This plate is the upper skin of a six-armed drone's body and holds the arm roots from above. We need 200 a year. Measure from the body's centre, with arm 1 at 0 degrees and the others every 60.

- Each arm root has M3 threads at radii 126.5, 156 and 185.5 mm, 13 mm to either side of its axis.
- M3 posts stand at 30 degrees and every 60 from there: six at radius 68 mm, and six further out at 158.5 mm (151 mm at 270 degrees).
- Walls stand 5 mm outside those outer posts. Each has two tabs, 25 x 1.5 mm and 1.5 mm high, centred 32 mm either side of its middle.
- A hexagonal hatch, 110.25 mm across flats, lies level in the plate, its corners toward the posts.

Rotor thrust puts about 1,300 N into the plate's plane at each arm. It works outdoors, in drizzle, and every gram counts.

The load lies in the plane, so a thin, strong sheet will do. I take 1.5 mm aluminium 7075-T6, anodised. Even if all 1,300 N crossed the 42 mm end of a lobe, less two screw holes, that would be 1,300 / (35.6 x 1.5) = 24 MPa.

Holes and outline are routed in one program, which keeps the six arms true to each other. The outline follows the arms: a lobe runs out to 193 mm over each root, 7.5 mm past its last screws, and the edge cuts straight across between lobes to save mass.

The wall slots are 30 x 1.7 mm. That gives the tabs 0.2 mm across and 5 mm along, so the plate drops over all twelve at once, and their ends finish flush. The hatch opening leaves 0.3 mm all round. Its corners stop almost 3 mm short of the inner post holes. All screw holes are 3.2 mm.

CAD program (build123d, mm):

```python
"""Top plate."""

import math
from build123d import *

ARMS = 6
ARM_STEP = 360 / ARMS
SHEET = 1.5
M3_CLEAR = 3.2
LOBE_TIP, LOBE_ROOT = (193, 21), (177, 30)      # along the arm, half width
PLATE_CORNER = 2
ROOT_SCREW_R, ROOT_SCREW_Y = (126.5, 156, 185.5), 13
WALL_R, FRONT_WALL_R = 163.5, 156               # the front wall stands further back
FRONT = 270                                     # the way the front wall faces
POST_BEHIND_WALL = 5
TAB_AT = 32
SLOT_L, SLOT_W = 30, SHEET + 0.2
HATCH_R = 64
HATCH_CORNER = 3
RIM_SCREW_R = 68
NOTCH_W, NOTCH_R = 30, 157                      # a notch for leads, which this plate goes without
ARM_ANGLES = [k * ARM_STEP for k in range(ARMS)]
WALLS = [(a + ARM_STEP / 2, FRONT_WALL_R if a + ARM_STEP / 2 == FRONT else WALL_R) for a in ARM_ANGLES]


def turned(angle, x, y=0):
    c, s = math.cos(math.radians(angle)), math.sin(math.radians(angle))
    return x * c - y * s, x * s + y * c


ROOT_HOLES = [turned(a, r, s * ROOT_SCREW_Y) for a in ARM_ANGLES for r in ROOT_SCREW_R for s in (-1, 1)]
RIM_HOLES = [turned(a, RIM_SCREW_R) for a, _ in WALLS]
EDGE_HOLES = [turned(a, r - POST_BEHIND_WALL) for a, r in WALLS]


def plate_outline(notched=False):
    corners = [(LOBE_ROOT[0], -LOBE_ROOT[1]), (LOBE_TIP[0], -LOBE_TIP[1]), LOBE_TIP, LOBE_ROOT]
    with BuildSketch() as outline:
        Polygon(*[turned(a, *p) for a in ARM_ANGLES for p in corners], align=None)
        if notched:
            with Locations((0, -NOTCH_R)):
                Rectangle(NOTCH_W, NOTCH_W, align=(Align.CENTER, Align.MAX), mode=Mode.SUBTRACT)
        fillet(outline.vertices(), PLATE_CORNER)
    return outline.sketch


def wall_slots(walls=WALLS):
    with BuildSketch() as slots:
        with Locations(*[Location(turned(a, r, s * TAB_AT), a + 90) for a, r in walls for s in (-1, 1)]):
            SlotOverall(SLOT_L, SLOT_W)
    return slots.sketch


def hatch_outline(gap=0):
    with BuildSketch() as outline:
        RegularPolygon(HATCH_R - gap / math.cos(math.radians(ARM_STEP / 2)), ARMS, rotation=ARM_STEP / 2)
        fillet(outline.vertices(), HATCH_CORNER - gap)
    return outline.sketch


with BuildPart() as plate:
    extrude(plate_outline(), amount=SHEET)
    extrude(hatch_outline(), amount=SHEET, mode=Mode.SUBTRACT)
    extrude(wall_slots(), amount=SHEET, mode=Mode.SUBTRACT)
    with Locations(*ROOT_HOLES, *RIM_HOLES, *EDGE_HOLES):
        Hole(M3_CLEAR / 2)

result = plate.part
```
